One of three jaws that slide radially in an air gripper and carry the user's fingers. Distances are from the gripper's centre line, heights from the jaw's axis.

- Window: 29 mm square, 5.3 mm corner radius, from 50 mm inward; 0.03 mm play.
- Finger face: 57 mm out closed, 67 mm open.
- Driving hook: slopes 35° from the centre line, inward as it rises. Head 12 × 4.985 mm, neck 5.5 mm wide and 4.5 mm long, on an arm 12 mm wide; all 14 mm tall. When open, the head's inner face passes 25 mm out at height 0.5 mm. It moves 14.3 mm along the centre line.
- Wiper: surrounds the jaw from 50 to 55.3 mm; needs a smooth 28.8 mm square with 9.9 mm corners.
- Finger: two M6, 15 mm apart in height, with 9 mm sleeves, 2.1 mm deep.
- Neighbouring jaws at 120° must not touch.
- Loads: 2,300 N vertical; 45 N m tilting, 70 N m rolling, 50 N m turning sideways.
- Greased; 2,400 a year.

The guide and hook faces wear while the finger threads must stay tough. So the jaw is milled from 16MnCr5, case hardened only behind the threads, then ground and blackened.

It is 51 mm long. The outer 18 mm is the smooth nose for the wiper, which still lies under the sealing lip at full opening. The 33 mm behind it guides the jaw on four flats. Their corners, at 6.5 mm radius, stand clear of the window's 5.3 mm and hold grease.

A slanted T-slot takes the hook: 12.5 mm wide, with a 6.5 mm neck between lips 4 mm thick. It leaves a cheek 8.2 mm thick on each side, so the guide flats continue past the slot to the inner end. That end is bevelled on both sides, which keeps closed neighbours 2 mm apart.

The model, in OpenSCAD:

```openscad
// Jaw. Its origin is the middle of the finger face; it opens along x.

$fn = 96;
EPS = 0.01;

PITCH = 1;  // M6
CORE = 5;
RUN_OUT = 2;  // pitches of plain hole under a thread
DRILL_POINT = 140;  // carbide drills
CHAMFER = 0.5;
GUIDE_PLAY = 0.03;
JAW_Z = 82;
JAW_OPEN = 67;
JAW_STROKE = 10;
WINDOW = 29;
JAW_R = 10;
JAW_L = 51;
NOSE_L = 18;
NOSE_CLEAR = 0.1;  // the nose touches only the wiper
NOSE_BLEND = 2;
GUIDE_R = 6.5;
GUIDE_STOCK = 0.1;  // behind it four wide flats are ground; the corners stand clear and hold grease
BEVEL_GAP = 1;  // the inner ends are bevelled on both sides, so that they close up at the centre
TOP_LEAD = 2;
BOTTOM_LEAD = 1;
FINGER_PITCH = 15;
SLEEVE_D = 9;  // H7 for centring sleeves of 9 mm
SLEEVE_DEPTH = 2.1;
FINGER_M = 6;
FINGER_THREAD = 13;
FINGER_SINK_D = 6.6;
GUIDE = WINDOW - GUIDE_PLAY;
WEDGE_ANGLE = 35;
WEDGE_Z = 82.5;
HOOK_R = 25;
HOOK_T = 5;
T_SLOT_W = 12.5;
T_SLOT_NECK = 6.5;
LIP_T = 4;
LIP_END = 14.5;  // down the slope: the lips end blunt, above the window's floor
LIP_END_R = 3;

NOSE_R = JAW_R - NOSE_CLEAR;
BLEND_STEPS = 24;

// Stands a drawing up: its x runs along y, its y along z, and its z along x.
module upright() {
    rotate([90, 0, 90]) children();
}

// The slanted plane on which a hook pulls its jaw: y runs up the slope.
module jaw_hook() {
    translate([HOOK_R - JAW_OPEN, 0, WEDGE_Z - JAW_Z])
        rotate([0, -WEDGE_ANGLE, 0])
            upright() children();
}

// A rounded square block whose corners have the given convex profile of [radius, height].
module rounded_block(profile) {
    c = WINDOW / 2 - JAW_R;
    hull()
        for (x = [-c, c], y = [-c, c])
            translate([x, y, 0]) rotate_extrude() polygon(profile);
}

function blend_point(a) = [
    NOSE_R + NOSE_BLEND * (1 - cos(a)),
    -NOSE_L + NOSE_BLEND * (1 - sin(a))
];

// The nose, blended into the shoulder of the guide
module nose() {
    foot = -NOSE_L - EPS;
    rounded_block([
        [0, foot], [NOSE_R, foot], [NOSE_R, -CHAMFER],
        [NOSE_R - CHAMFER, 0], [0, 0]
    ]);
    for (i = [0 : BLEND_STEPS - 1]) {
        upper = blend_point(90 * i / BLEND_STEPS);
        lower = blend_point(90 * (i + 1) / BLEND_STEPS);
        rounded_block([[0, foot], [lower[0], foot], lower, upper, [0, upper[1]]]);
    }
}

// The guide: rounded corners, four flats, and lead-ins at the inner end
module guide() {
    g = GUIDE / 2;
    intersection() {
        upright()
            translate([0, 0, -JAW_L - EPS])
                linear_extrude(JAW_L + 2 * EPS)
                    offset(r = GUIDE_R)
                        square(WINDOW + 2 * GUIDE_STOCK - 2 * GUIDE_R, center = true);
        rotate([90, 0, 0])
            linear_extrude(GUIDE, center = true)
                polygon([
                    [-JAW_L, -g + BOTTOM_LEAD], [-JAW_L + BOTTOM_LEAD, -g],
                    [EPS, -g], [EPS, g],
                    [-JAW_L + TOP_LEAD, g], [-JAW_L, g - TOP_LEAD]
                ]);
    }
}

module bevels() {
    for (s = [1, -1])
        translate([JAW_STROKE - JAW_OPEN, 0, 0])
            rotate([0, 0, s * 30])
                translate([BEVEL_GAP - JAW_L, -JAW_L, -JAW_L])
                    cube([JAW_L, 2 * JAW_L, 2 * JAW_L]);
}

// Slanted T-slot between the cheeks: room for the arm, head, neck and the blunt ends of the lips
module t_slot() {
    translate([-T_SLOT_W / 2, -JAW_L, -LIP_T - WINDOW])
        cube([T_SLOT_W, 2 * JAW_L, WINDOW]);
    translate([-T_SLOT_W / 2, -JAW_L, 0])
        cube([T_SLOT_W, 2 * JAW_L, HOOK_T]);
    translate([0, 0, -LIP_T - EPS])
        linear_extrude(LIP_T + 2 * EPS) {
            square([T_SLOT_NECK, 2 * JAW_L - 2 * EPS], center = true);
            translate([0, -LIP_END - WINDOW / 2])
                offset(r = LIP_END_R)
                    square([T_SLOT_W - 2 * LIP_END_R, WINDOW - 2 * LIP_END_R], center = true);
        }
}

// Finger thread with a seat for a centring sleeve
module finger_hole() {
    depth = FINGER_THREAD + RUN_OUT * PITCH;
    point_length = CORE / 2 / tan(DRILL_POINT / 2);
    rotate_extrude()
        polygon([
            [0, EPS],
            [SLEEVE_D / 2, EPS],
            [SLEEVE_D / 2, -SLEEVE_DEPTH],
            [FINGER_SINK_D / 2, -SLEEVE_DEPTH],
            [FINGER_M / 2, -SLEEVE_DEPTH - (FINGER_SINK_D - FINGER_M) / 2],
            [FINGER_M / 2, -FINGER_THREAD],
            [CORE / 2, -FINGER_THREAD],
            [CORE / 2, -depth],
            [0, -depth - point_length]
        ]);
}

difference() {
    intersection() {
        upright() union() {
            nose();
            translate([-WINDOW, -WINDOW, -JAW_L - EPS])
                cube([2 * WINDOW, 2 * WINDOW, JAW_L - NOSE_L + EPS]);
        }
        guide();
    }
    bevels();
    jaw_hook() t_slot();
    upright()
        for (s = [-1, 1])
            translate([0, s * FINGER_PITCH / 2, 0]) finger_hole();
}
```
